- Large wheel of the last compound gear in a thin servo; only the output mesh is more heavily loaded.
- Hub: a pinion whose lower teeth are ground to 3.61 mm. The wheel must be fixed on these stumps and turn with them.
- Driving pinion: 9 teeth, module 0.3, 25°, profile shift +0.6, axis 5.35 mm away. The ratio is 3.
- Height, from the face of the gear below: up to 1.85 mm, where the output wheel passes over.
- Output stem: 3.35 mm across, 6.0 mm away on the side opposite the driving pinion.
- Case walls: 4.4 mm from the axis on both sides.
- Torque at stall: 0.33 N m, in both directions.
- Greased, dry surroundings. Yearly need: 3,000.

Three to one from 9 teeth gives 27. Standard centres would be 5.4 mm; the actual 5.35 and the pinion's +0.6 shift lead to −0.763 here. The tip diameter comes to 8.24, which clears the output stem by 0.2 mm and the walls by 0.28.

The tooth force is 0.33 / 0.00405 = 81 N. I use 1.7 mm of the 1.85 mm height for the face, so each millimetre carries 48 N and the output wheel still clears by 0.15. That load on teeth this small calls for a hard flank: 16MnCr5, turned, hobbed and case-hardened.

The wheel is a plain flat ring, so the hob runs right through. Its bore is 3.60, pressed 0.01 tight on the stumps, and is ground after hardening because the fit carries all the torque. A 0.1 mm chamfer at the upper end of the bore starts it on the hub.

CAD program (build123d, mm):

```python
"""Wheel D."""

import math
from collections import namedtuple
from build123d import *

LEAD_IN, GEAR_EDGE = 0.3, 0.1  # chamfers: of the gear's pin, and of the wheel's bore
MOTOR_X = 6.65
MODULE, PRESSURE_ANGLE, ROOT_FILLET = 0.3, 25, 0.09  # the last is the height of the round root
BACKLASH, FAST_BACKLASH = 0.005, 0.015  # the first two meshes run freer: little of their play reaches the output
Teeth = namedtuple("Teeth", "count shift addendum backlash")
WHEEL_D = Teeth(27, -0.763, 1, BACKLASH)
PINION_D = Teeth(11, 0.65, 0.86, BACKLASH)
MOTOR_CENTRES = 3.9
PIN_CENTRES = 5.35


def tip_d(t):
    return round(MODULE * (t.count + 2 * (t.shift + t.addendum)), 2)


PIN_1_X = MOTOR_X - MOTOR_CENTRES
PIN_2_X = PIN_1_X - PIN_CENTRES
UPPER_DECK = 25.35
GEAR_D_Z = 27.35
CEILING = 32.2
END_FLOAT = 0.1
Pin = namedtuple("Pin", "x d length chamfer top floor ceiling")
PIN_2 = Pin(PIN_2_X, 1.5, 11, LEAD_IN, 34.2, UPPER_DECK, CEILING)
Gear = namedtuple("Gear", "pin wheel pinion seat face nose length")
GEAR_D = Gear(PIN_2, WHEEL_D, PINION_D, 3.6, 1.7, 0, CEILING - END_FLOAT - GEAR_D_Z)


def tooth_outline(t):
    """Involute teeth, the first centred on +X."""
    angle, pitch_r = math.radians(PRESSURE_ANGLE), MODULE * t.count / 2
    base_r, root_r, tip_r = pitch_r * math.cos(angle), pitch_r + MODULE * (t.shift - 1.25), tip_d(t) / 2
    thickness = MODULE * (math.pi / 2 + 2 * t.shift * math.tan(angle)) - t.backlash
    start_r, step = max(base_r, root_r + ROOT_FILLET), 2 * math.pi / t.count
    radial = start_r - root_r - ROOT_FILLET > FAST_BACKLASH  # a straight flank under the base circle

    def half(r):
        roll = math.acos(min(base_r / r, 1))
        return thickness / (2 * pitch_r) + math.tan(angle) - angle - math.tan(roll) + roll

    def turned(points, by):
        return [(r * math.cos(a + by), r * math.sin(a + by)) for r, a in points]

    rising = [(r, -half(r)) for r in (start_r + (tip_r - start_r) * f for f in (0, 0.15, 0.5, 1))]
    falling = [(r, -a) for r, a in reversed(rising)]
    land = [rising[-1], (tip_r, 0), falling[0]]
    foot_r, foot = root_r + ROOT_FILLET if radial else start_r, half(start_r)
    root = [(foot_r, foot), (root_r, step / 2), (foot_r, step - foot)]
    edges = []
    for a in (k * step for k in range(t.count)):
        edges += [Spline(*turned(rising, a)), ThreePointArc(*turned(land, a)), Spline(*turned(falling, a)), ThreePointArc(*turned(root, a))]
        if radial:
            edges += [Line(*turned([(foot_r, side), (start_r, side)], a)) for side in (-foot, foot)]
    with BuildSketch() as outline:
        make_face([edge for curve in edges for edge in curve.edges()])
    return outline.sketch


gear = GEAR_D

with BuildPart() as wheel:
    extrude(tooth_outline(gear.wheel), amount=gear.face)
    with Locations((0, 0, gear.face)):
        CounterSinkHole(gear.seat / 2, gear.seat / 2 + GEAR_EDGE, gear.face, 90)

result = wheel.part
```
